- Holds a microscope's condenser under the stage and rises with a vertical bar.
- Datum: optical axis x = y = 0; z = 0 at the underside.
- Condenser: sleeve 36.96 mm in diameter, put in from below until its 44 mm flange seats at z 0. The user centres it by up to 0.5 mm any way, and frees it by hand from the -y side.
- Bar: flat front face at x -40, 26 mm wide, top at z 9. Two M3 screws come through it at y ±4.5, z 4.5, and stand out 5 mm.
- Lower stop: a guide's top face at z 0, from x -39.9 to -29.5, met with up to 56 N.
- A shelf stops the bar's top, so nothing behind x -28 may stand higher than the bar.
- Two screw heads, 7 mm in diameter, hang 4 mm below the shelf at x -36, y ±14. With the bar against the shelf they reach down to z 5.
- Indoors, some immersion oil. Yearly number: 20,000.

The sleeve has to be centred as well as held, so the bore is 38 mm, which leaves 0.52 mm all round. Three M3 screws at z 4.5 do the rest. Two set screws at 40° and 150° fix the centre. A thumbscrew at -105°, reached from the -y side, pushes the sleeve between them. It can be undone without losing the centring.

Ring, stem and screw lug come out of one die in aluminium A380, painted black. The ring is 46 mm outside, with 4 mm of wall. The stem is 18 mm wide and takes both M3 screws in its end face. It passes between the screw heads under the shelf with 1.5 mm to spare on each side.

The underside is milled in one plane, because it seats the flange and also meets the lower stop. The bore and the face against the bar are milled too. The ring is 8.7 mm high, which puts its top 0.3 mm below the bar's. A height of 9 mm would match the bar but leave no room for error: the ring's top stays as cast and is painted, so if it came out 0.1 mm high, the stem would meet the shelf before the bar did. The screw holes are at z 4.5, to suit the bar.

A T-shaped pocket in the stem's underside, which reaches between the screw holes, keeps the casting from having a thick lump there.

The part in OpenSCAD (millimetres):

```openscad
// Condenser ring. The underside, z = 0 in the brief, lies at z = 110 here; x and y are the same.

$fn = 96;
RING_FN = 240;
eps = 0.5;

STOCK = 0.4;
PITCH = [[2, 0.4], [2.5, 0.45], [3, 0.5], [4, 0.7], [5, 0.8]];
BAR_FRONT = -40;
RING_LOW = 110;
RING_TOP = 118.7;  // as cast and painted, so 0.3 below the bar's top, which has to meet the shelf first
RING_D = 46;
RING_SCREW_Y = 4.5;
SLEEVE_D = 37;
// the thumbscrew holds the sleeve against two centring screws
RING_BORE = SLEEVE_D + 1;
CLAMP_AT = -105;
LUG_AT = 40;
LUG_R = 27;
CENTRING_AT = 150;

low = RING_LOW - STOCK;

// A block that narrows from z0 toward z1.
module slab(x0, x1, y0, y1, z0, z1, lean = 0) {
    size = [x1 - x0, y1 - y0];
    inset = (z1 - z0) * tan(lean);
    translate([(x0 + x1) / 2, (y0 + y1) / 2, z0])
        linear_extrude(z1 - z0, scale = [1 - 2 * inset / size[0], 1 - 2 * inset / size[1]])
            square(size, center = true);
}

// A block with its corners, of radius r at the bottom, shaped by the child.
module round_slab(x0, x1, y0, y1, r)
    hull()
        for (x = [x0 + r, x1 - r], y = [y0 + r, y1 - r])
            translate([x, y, low]) children();

// A cored pocket with rounded floor edges.
module pocket(x0, x1, y0, y1, r, depth, lean, edge = 0.8) {
    steps = 24;
    cx = r - (depth - edge) * tan(lean) - edge / cos(lean);
    round_slab(x0, x1, y0, y1, r)
        rotate_extrude()
            polygon(concat(
                [[0, 0], [r, 0]],
                [for (i = [0:steps])
                    let (a = lean + (90 - lean) * i / steps)
                    [cx + edge * cos(a), depth - edge + edge * sin(a)]],
                [[0, depth]]
            ));
}

// What the drill and the tap take out, going up from z = 0.
module tapped(size, depth) {
    pitch = lookup(size, PITCH);
    d = size - pitch;
    drilled = depth + 3 * pitch;
    tip = drilled + 0.3 * d;
    rotate_extrude()
        polygon([
            [0, -eps], [size / 2, -eps], [size / 2, depth], [d / 2, depth],
            [d / 2, drilled], [0, tip]
        ]);
}

SCREW_Z = RING_LOW + 4.5;  // level with the holes in the bar

module ring_casting() {
    h = RING_TOP - low;
    inset = h * tan(2);
    ring_r = (RING_D + 0.3) / 2;
    lug_corner = 1.5;

    translate([0, 0, low])
        cylinder(h = h, r1 = ring_r, r2 = ring_r - inset, $fn = RING_FN);
    slab(BAR_FRONT - 0.7, -18, -9, 9, low, RING_TOP, 2);
    rotate(LUG_AT)
        round_slab(18, LUG_R + 0.2, -4, 4, lug_corner)
            cylinder(h = h, r1 = lug_corner, r2 = lug_corner - inset);
}

difference() {
    intersection() {
        ring_casting();
        slab(BAR_FRONT, 40, -40, 40, RING_LOW, 130);
    }

    pocket(-31.5, -23.5, -5.5, 5.5, 2, 6.4, 4);
    pocket(-38, -28, -1.8, 1.8, 1.5, 6.4, 4);

    translate([0, 0, 100])
        cylinder(h = 30, d = RING_BORE, $fn = RING_FN);

    for (side = [-1, 1])
        translate([BAR_FRONT, side * RING_SCREW_Y, SCREW_Z])
            rotate([0, 90, 0])
                tapped(3, 6);

    for (hole = [[RING_D / 2, CLAMP_AT], [LUG_R, LUG_AT], [RING_D / 2, CENTRING_AT]])
        rotate(hole[1])
            translate([hole[0], 0, SCREW_Z])
                rotate([0, -90, 0])
                    tapped(3, hole[0] - 17);
}
```
